- Holds three filament switches upright on the roof of a spool box. Each filament rises through the roof and its switch into a guide tube.
- Datum: on the roof at the middle filament, x along the row, y toward the box's door, z up; the switches' mounting face is y 1.
- Filaments rise at x -125, 0 and 125, y 9, through 5 mm holes in the roof.
- Each switch is 36 mm wide, 16 mm deep and 77 mm high, from z 3 up. Its M3 threads are 14 mm left of its filament at z 57 and 8 mm left at z 44.
- A plug socket, 22 x 16 mm, stands out of each switch's back at z 19 and reaches y -10.
- The roof has M4 threads at x ±62, y 28.
- The switches' common lead needs a tie point between the middle and right switches.
- Load: if a spool jams, the tube presses down on its switch with 57 N.
- 200 a year.

The switches need an upright face and the roof needs a foot, so this is an angle with one bend. I make it from 1 mm DC01, laser cut, folded and powder coated.

The upright is 350 mm wide, which takes the outer switches with 32 mm to spare beyond each. Windows of 23 x 17 mm let the sockets through with 0.5 mm of play, so the plugs stay behind the plate, away from the filament. The foot is 40 mm deep. It carries the two M4 holes at y 28, clear of the switches, and three 5 mm holes that continue those in the roof.

A jam presses 57 N down at y 9, which is 8.5 mm from the middle of the sheet. Over one switch's 36 mm width that bends the upright with 57 x 8.5 / (36 x 1² / 6) = 81 MPa, which DC01 takes. Lower down the load spreads past the window.

A clinch nut at x 51, z 71 holds the screw of a cable tie. The top corners are rounded to 3 mm, since hands pass there when filament is threaded.

CAD program (FreeCAD, mm):

```python
"""Switch plate."""

import math

import FreeCAD as App
import Part
from FreeCAD import Vector

SHEET = 1
SENSE_X, SENSE_Y, SENSE_PLATE, SENSE_XS, SENSE_SCREW_XS, FILAMENT_SWITCH = -53, 180, (350, 103), (-125, 0, 125), (-62, 62), (36, 16, 77)
SENSE_HOLES, SENSE_TIE_AT = [(-14, 57), (-8, 44)], (51, 71)
CLEAR = {2.5: 2.9, 3: 3.4, 4: 4.5, 5: 5.5, 10: 11}
CLINCH = {3: (4.2, 6.3, 1.5), 4: (5.4, 7.9, 2)}  # hole, body, height
UP = Vector(0, 0, 1)
BACK = Vector(0, 1, 0)


def drill(shape, points, way, d, depth):
    return shape.cut([Part.makeCylinder(d / 2, depth, Vector(*p), way) for p in points])


def bent(width, depth, height, t=SHEET):
    """An L-shaped sheet, centred on x, with an inside radius of one thickness."""
    x = -width / 2
    c = 2 * t  # centre of the bend
    outer = c - 2 * t * math.sqrt(0.5)
    inner = c - t * math.sqrt(0.5)
    a, b = Vector(x, 0, height), Vector(x, 0, c)
    d, e = Vector(x, c, 0), Vector(x, depth, 0)
    f, g = Vector(x, depth, t), Vector(x, c, t)
    h, i = Vector(x, t, c), Vector(x, t, height)
    edges = [
        Part.LineSegment(a, b).toShape(),
        Part.Arc(b, Vector(x, outer, outer), d).toShape(),
        Part.LineSegment(d, e).toShape(),
        Part.LineSegment(e, f).toShape(),
        Part.LineSegment(f, g).toShape(),
        Part.Arc(g, Vector(x, inner, inner), h).toShape(),
        Part.LineSegment(h, i).toShape(),
        Part.LineSegment(i, a).toShape(),
    ]
    return Part.Face(Part.Wire(edges)).extrude(Vector(width, 0, 0))


def rounded(width, height, radius, middle=(0, 0)):
    """A block through the upright sheet, with rounded corners."""
    box = Part.makeBox(width, SHEET, height, Vector(middle[0] - width / 2, 0, middle[1] - height / 2))
    return box.makeFillet(radius, [e for e in box.Edges if e.BoundBox.YLength > SHEET / 2])


SENSE_FOOT_SCREWS = [(SENSE_X + x, SENSE_Y + 28) for x in SENSE_SCREW_XS]
FILAMENT_LINE = SHEET + FILAMENT_SWITCH[1] / 2

part = bent(SENSE_PLATE[0], 40, SENSE_PLATE[1])
part = part.makeFillet(3, [e for e in part.Edges
                           if e.CenterOfMass.z > SENSE_PLATE[1] - 0.01 and e.BoundBox.YLength > SHEET / 2])
part = drill(part, [(x - SENSE_X, y - SENSE_Y, 0) for x, y in SENSE_FOOT_SCREWS], UP, CLEAR[4], SHEET)
part = drill(part, [(x, FILAMENT_LINE, 0) for x in SENSE_XS], UP, 5, SHEET)
part = drill(part, [(x + u, 0, z) for x in SENSE_XS for u, z in SENSE_HOLES], BACK, CLEAR[3], SHEET)
part = drill(part, [(SENSE_TIE_AT[0], 0, SENSE_TIE_AT[1])], BACK, CLINCH[3][0], SHEET)  # for the screw of a cable tie
for x in SENSE_XS:
    part = part.cut(rounded(23, 17, 1, (x, 19)))

result = part
Part.show(result)
```
